The shaft of a 3000 rpm servo motor passes on 7.1 N m at peak and takes 245 N of belt pull 19 mm in front of the mounting face, plus 98 N of thrust. Positions are from that face, rearward positive. A 19 h6 end reaches -35 mm, with a 6 x 6 x 25 key centred at -19 mm and an M6 thread 20 mm deep; the driven hub stops at -5 mm. A 22 mm lip seal lies from -3 to 2 mm. The front bearing, bore 25 mm, sits from 5.5 to 17.5 mm and is held both ways, in front by a 1.2 mm retaining ring. A sheet core, bore 22 mm, lies from 28 to 87.5 mm behind a 0.4 mm cup floor. The rear bearing, bore 15 mm, starts at 99 mm and is 11 mm wide. An encoder hub, bore 8 H6, fits from 119 to 129 mm with a central M3 screw. Yearly quantity: 20,000.

Core, bearings and hubs go on from one end or the other, so the diameters rise from both ends to a 29 mm collar: 19, 22 and 25 mm from the front, then 8, 12, 15, 20, 22 and 25 mm from the rear. The collar backs the front bearing, and the 25 mm step behind it stops the core.

Strength is not the limit. At the keyway's inner end, counting only the 15.5 mm left under it, bending is 245 N x 12.5 mm over 366 mm³, about 8 MPa, and the peak torque adds 7100 / 731, about 10 MPa of shear. I choose 42CrMo4 because the seal's track can be hardened against wear. The track begins with a lead-in for the lips, and its square shoulder stops the hub 2 mm clear of the seal.

The shaft is turned from bar and knurled under the core, where 22.04 mm gives a 0.04 mm press fit. Bearing seats are ground 0.006 mm over size, between centre holes in both ends, so that all seats share one axis.

The part in FreeCAD (millimetres):

```python
"""Shaft."""

import math
import FreeCAD as App
import Part
from FreeCAD import Vector

SHAFT_D, SHAFT_OUT, END_THREAD, END_DEPTH = 18.994, 35, 6, 20
HUB_STOP_Z = -5  # the square shoulder for a pulley or coupling stands 2 clear of nose and seal
KEY_L = 25
KEYWAY_W = 5.97
KEYWAY_DEPTH = 3.5
KEY_Z = -19
FRONT_BEARING, FRONT_BEARING_Z = (25, 47, 12, 32), 5.5  # 6005; the shaft keeps DIN 471's 1.7 beyond its ring's groove
REAR_BEARING, REAR_BEARING_Z = (15, 35, 11, 21.4), 99  # 6202
JOURNAL_OVER = 0.006  # k5
TRACK_D = 22
SHAFT_RING = (23.9, 29.9, 1.2, 1.3)  # DIN 471: groove diameter, outside, thickness, groove width
STACK_Z = 28
CORE_SEAT_D = 22.04
CUP_T = 0.4
JOURNAL_Z, COLLAR_D, COLLAR_L, CORE_STOP_D, SHOULDER_D, SHOULDER_Z = 2.5, 29, 3, 25, 20, 90
NECK_D, NECK_Z, TAIL_D, TAIL_Z, TAIL_END, TAIL_DEPTH = 12, 110.5, 7.995, 119, 129, 9  # the tail is 8 h6 and centres the encoder's hub
SHAFT_CHAMFER, END_CENTRE_D, TAIL_CENTRE_D = 0.35, 7.5, 4


def lean(height, degrees):
    return height * math.tan(math.radians(degrees))


TAP_DRILL = {2.5: 2.05, 3: 2.5, 4: 3.3, 6: 5}
PITCH = {2.5: 0.45, 3: 0.5, 4: 0.7, 6: 1}


def half_section(points):
    """A closed (radius, z) outline, ready to revolve."""
    corners = [Vector(r, 0, z) for r, z in points]
    return Part.Face(Part.makePolygon(corners + corners[:1]))


def drill_depth(d, thread_depth):
    """To the point of a 140 degree tap drill."""
    return thread_depth + 1.6 * PITCH[d] + lean(TAP_DRILL[d] / 2, 20)


def tapped_hole(d, depth):
    """A blind tapped hole that runs down from z = 0: the thread, and the tap drill's end beneath it."""
    r, point = TAP_DRILL[d] / 2, -drill_depth(d, depth)
    section = half_section([(0, 0), (d / 2, 0), (d / 2, -depth), (r, -depth), (r, point + lean(r, 20)), (0, point)])
    return section.revolve(Vector(0, 0, 0), Vector(0, 0, 1), 360)


COLLAR_Z, CORE_SEAT_Z = FRONT_BEARING_Z + FRONT_BEARING[2], STACK_Z - CUP_T
FRONT_JOURNAL_D, REAR_JOURNAL_D = FRONT_BEARING[0] + JOURNAL_OVER, REAR_BEARING[0] + JOURNAL_OVER
SHAFT_STEPS = ((SHAFT_D, -SHAFT_OUT, HUB_STOP_Z), (TRACK_D, HUB_STOP_Z, JOURNAL_Z), (FRONT_JOURNAL_D, JOURNAL_Z, COLLAR_Z), (COLLAR_D, COLLAR_Z, COLLAR_Z + COLLAR_L),
               (CORE_STOP_D, COLLAR_Z + COLLAR_L, CORE_SEAT_Z), (CORE_SEAT_D, CORE_SEAT_Z, SHOULDER_Z), (SHOULDER_D, SHOULDER_Z, REAR_BEARING_Z),
               (REAR_JOURNAL_D, REAR_BEARING_Z, NECK_Z), (NECK_D, NECK_Z, TAIL_Z), (TAIL_D, TAIL_Z, TAIL_END))


def shaft_outline():
    """From the drive end to the tail, with a lead-in on every step."""
    outline = []
    for d, z0, z1 in SHAFT_STEPS:
        r, c = d / 2, SHAFT_CHAMFER
        if d == TRACK_D:  # the seal's lips slide up this step
            outline += [(r - c, z0), (r, z0 + lean(c, 60))]
        else:
            outline += [(r - c, z0), (r, z0 + c)] if z0 <= COLLAR_Z else [(r, z0)]
        outline += [(r, z1 - c), (r - c, z1)] if z1 > COLLAR_Z else [(r, z1)]
    return outline


def centre_hole(d):
    """DIN 332, 60 degrees."""
    depth = lean(d / 2, 60)
    return Part.makeCone(0, d / 2, depth, Vector(0, 0, -depth))


def keyway():
    """A round-ended slot along the shaft, cut in from its +y side."""
    r, y = KEYWAY_W / 2, SHAFT_D / 2
    z0, z1 = KEY_Z - KEY_L / 2 + r, KEY_Z + KEY_L / 2 - r
    a, b, c, d = Vector(r, y, z0), Vector(r, y, z1), Vector(-r, y, z1), Vector(-r, y, z0)
    outline = Part.Wire([
        Part.LineSegment(a, b).toShape(),
        Part.Arc(b, Vector(0, y, z1 + r), c).toShape(),
        Part.LineSegment(c, d).toShape(),
        Part.Arc(d, Vector(0, y, z0 - r), a).toShape(),
    ])
    return Part.Face(outline).extrude(Vector(0, -KEYWAY_DEPTH, 0))


part = half_section([(0, -SHAFT_OUT), *shaft_outline(), (0, TAIL_END)]).revolve(Vector(0, 0, 0), Vector(0, 0, 1), 360)

groove_base = Vector(0, 0, FRONT_BEARING_Z - SHAFT_RING[3])
groove = Part.makeCylinder(COLLAR_D / 2, SHAFT_RING[3], groove_base)
groove = groove.cut(Part.makeCylinder(SHAFT_RING[0] / 2, SHAFT_RING[3], groove_base))
part = part.cut(groove)

part = part.cut(keyway())

for hole in (tapped_hole(END_THREAD, END_DEPTH), centre_hole(END_CENTRE_D)):
    hole.rotate(Vector(0, 0, 0), Vector(1, 0, 0), 180)
    hole.translate(Vector(0, 0, -SHAFT_OUT))
    part = part.cut(hole)
for hole in (tapped_hole(3, TAIL_DEPTH), centre_hole(TAIL_CENTRE_D)):
    hole.translate(Vector(0, 0, TAIL_END))
    part = part.cut(hole)

result = part
Part.show(result)
```
